Lower half of a table-top air pump's case; it carries the pump. Datum: middle of the underside, x toward the ports, z up.
- The upper half meets it at z = 34: 115 x 95 mm, corner radius 18. Four screws, 2.9 x 9.5, go up into it at (±40, ±38).
- Motor: 24.4 mm across in 2 mm foam, axis along x at y = -15.5, z = 18. A saddle at x = -27.5 clamps it from above, with two such screws 38 mm apart at axis height.
- Two valves, taped down by their coils, 20 x 13 x 15 mm, with middles at (-7, 33.5) and (-10, 13.5); a head 10 mm long follows each coil toward +x.
- In the +x wall, centred on z = 34: a hexagonal socket neck, 12 mm across flats, at y = 13.5, and a 9.5 mm plug grip at y = -14.
- Stick-on feet, 10 mm, at (±44, ±22).
- Load: 150 N from above.
- Motor heat must escape; the whole unit draws 5.5 W. The pump takes its air from inside the case and blows off into it. Falling drips must not enter.
- 20,000 a year.

At this volume one ABS moulding can carry every seat and boss. The wall is 2.4 mm. If the floor alone carried 150 N from the long walls to the feet, it would see about 20 MPa, half of what ABS bears, and the end walls help.

The screws sit in wells from below, so each passes only 2.4 mm of plastic and bites 7 mm into the upper half. A lip 1.5 mm high locates the two halves. Both port openings are cut at the split, so neck and plug need no side slide.

Two ribs, 18 mm apart, cradle the motor at 13.55 mm radius and squeeze the foam by 0.65 mm. Two bosses rise to axis height for the saddle. Pairs of ribs 13.4 mm apart place the valves. Five slots in the floor let the pump breathe, where falling drips cannot reach. They let out little heat, as warm air rises: most of it goes through the top and sides, 0.032 m² with the upper half. At 10 W/m²K, 5.5 W makes these about 17 K warmer than the room, which ABS bears easily. Shallow recesses locate the feet.

The outer walls have 1.5° of draft, and ribs and bosses 0.6°.

CAD program (CadQuery, mm):

```python
"""Lower shell."""

import math
import cadquery as cq

DEEP_DRAFT = 0.6  # ribs, bosses and wells
CASE_W, CASE_D, CASE_R = 115, 95, 18
WALL = 2.4
SPLIT_Z = 34
CASE_DRAFT = 1.5
BOTTOM_R = 5
LIP_T = 1.1
LIP_H = 1.5
CASE_SCREWS = [(x, y) for x in (-40, 40) for y in (-38, 38)]
WELL_D, WELL_WALL = 6.4, 1.4
CASE_SCREW = (2.9, 9.5)
PILOT = 0.8  # of the screw's diameter, at the mouth
FEET = [(x, y) for x in (-44, 44) for y in (-22, 22)]
FOOT_D = 10
FOOT_SINK = 0.5
VENTS = ((24, -22), 5, 4.5, 2, 18)  # place, count, pitch, width, length
RIB_T = 1.5
JACK_Y = -14
JACK_HOLE = 10.5
PUMP = (-14, -15.5, 18)  # at the motor's face
MOTOR_D = 24.4
SLEEVE_T = 2
SLEEVE_L = 24
SLEEVE_SQUEEZE = 0.65
CRADLE_R = MOTOR_D / 2 + SLEEVE_T - SLEEVE_SQUEEZE
SADDLE = (PUMP[0] - 13.5, PUMP[1], PUMP[2])
SADDLE_SCREWS = 38
CRADLE_PITCH = 18
COIL_L, COIL_W, VALVE_HEAD_L = 20, 13, 10
POCKET_PLAY = 0.2
CROSS = (8, 13.5)
FITTING_REACH = 20
SOLENOIDS = {"curl": (CROSS[0], CROSS[1] + FITTING_REACH),
             "stretch": (5, CROSS[1])}
COUPLING_Y = CROSS[1]
COUPLING_FLATS = 12
COUPLING_PLAY = 0.12


def post(d, height, draft=DEEP_DRAFT):
    """A drafted round post on z = 0, d across at its free end."""
    base_r = d / 2 + height * math.tan(math.radians(draft))
    return (
        cq.Workplane("XZ")
        .polyline([(0, 0), (base_r, 0), (d / 2, height), (0, height)])
        .close()
        .revolve(360, (0, 0, 0), (0, 1, 0))
    )


def case_outline(inset):
    return (
        cq.Sketch()
        .rect(CASE_W - 2 * inset, CASE_D - 2 * inset)
        .vertices()
        .fillet(CASE_R - inset)
    )


def tub(inset):
    return (
        cq.Workplane(cq.Plane((0, 0, SPLIT_Z), (1, 0, 0), (0, 0, -1)))
        .placeSketch(case_outline(inset))
        .extrude(SPLIT_Z - inset, taper=CASE_DRAFT)
        .faces("<Z")
        .edges()
        .fillet(BOTTOM_R - inset)
    )


def lip_block(inset):
    return (
        cq.Workplane("XY", origin=(0, 0, SPLIT_Z))
        .placeSketch(case_outline(inset))
        .extrude(LIP_H)
    )


def port_notches(side):
    """Half of each port, in the shell below (-1) or above the split."""
    neck_d = (COUPLING_FLATS + 2 * COUPLING_PLAY) / math.cos(math.pi / 6)
    return (
        cq.Workplane("YZ", origin=(CASE_W / 2, 0, 0))
        .moveTo(JACK_Y, SPLIT_Z - side * LIP_H)
        .slot2D(2 * LIP_H + JACK_HOLE, JACK_HOLE, 90)
        .moveTo(COUPLING_Y, SPLIT_Z)
        .polygon(6, neck_d)
        .extrude(2 * WALL, both=True)
        .moveTo(COUPLING_Y, SPLIT_Z - side * LIP_H)
        .rect(neck_d, 2 * LIP_H)
        .extrude(2 * WALL, both=True)
    )


def pilot_hole(screw, height):
    """The cored hole in a boss that stands on z = 0."""
    return post(PILOT * screw[0], height, -DEEP_DRAFT)


def saddle_screws():
    return [(SADDLE[0], SADDLE[1] + side * SADDLE_SCREWS / 2) for side in (-1, 1)]


cradle_h = SADDLE[2] - WALL
shell = (
    tub(0)
    .cut(tub(WALL))
    .union(lip_block(WALL - LIP_T).cut(lip_block(WALL)))
    .cut(port_notches(-1))
)

# screw wells and seats for the feet
for x, y in CASE_SCREWS:
    shell = shell.union(post(WELL_D + 2 * WELL_WALL, SPLIT_Z - WALL).translate((x, y, WALL)))
for x, y in CASE_SCREWS:
    shell = shell.cut(post(WELL_D, SPLIT_Z - WALL).translate((x, y, 0)))
shell = shell.cut(
    cq.Workplane("XY").pushPoints(FEET).circle(FOOT_D / 2 + 0.25).extrude(FOOT_SINK)
)
shell = shell.cut(
    cq.Workplane("XY", origin=(0, 0, SPLIT_Z - WALL))
    .pushPoints(CASE_SCREWS)
    .circle(CASE_SCREW[0] / 2 + 0.2)
    .extrude(WALL)
)

# the pump's cradle and the saddle's bosses
shell = shell.union(
    cq.Workplane("XY", origin=(SADDLE[0], SADDLE[1], WALL))
    .rarray(CRADLE_PITCH, 1, 2, 1)
    .rect(RIB_T + 0.1, 2 * (CRADLE_R + WALL))
    .extrude(cradle_h - WALL, taper=DEEP_DRAFT)
)
shell = shell.cut(
    cq.Workplane("YZ", origin=SADDLE).circle(CRADLE_R).extrude(SLEEVE_L / 2, both=True)
)
for x, y in saddle_screws():
    shell = shell.union(post(2 * CASE_SCREW[0], cradle_h).translate((x, y, WALL)))
    shell = shell.cut(pilot_hole(CASE_SCREW, cradle_h).translate((x, y, WALL)))

# pockets for the solenoid valves
for x, y in SOLENOIDS.values():
    shell = shell.union(
        cq.Workplane("XY", origin=(x - (VALVE_HEAD_L + COIL_L) / 2, y, WALL))
        .rarray(1, COIL_W + RIB_T + 2 * POCKET_PLAY, 1, 2)
        .rect(COIL_L - 4, RIB_T)
        .extrude(3 * WALL, taper=DEEP_DRAFT)
    )

place, count, pitch, wide, long = VENTS
shell = shell.cut(
    cq.Workplane("XY", origin=(*place, 0))
    .rarray(pitch, 1, count, 1)
    .slot2D(long, wide, 90)
    .extrude(WALL)
)

result = shell
```
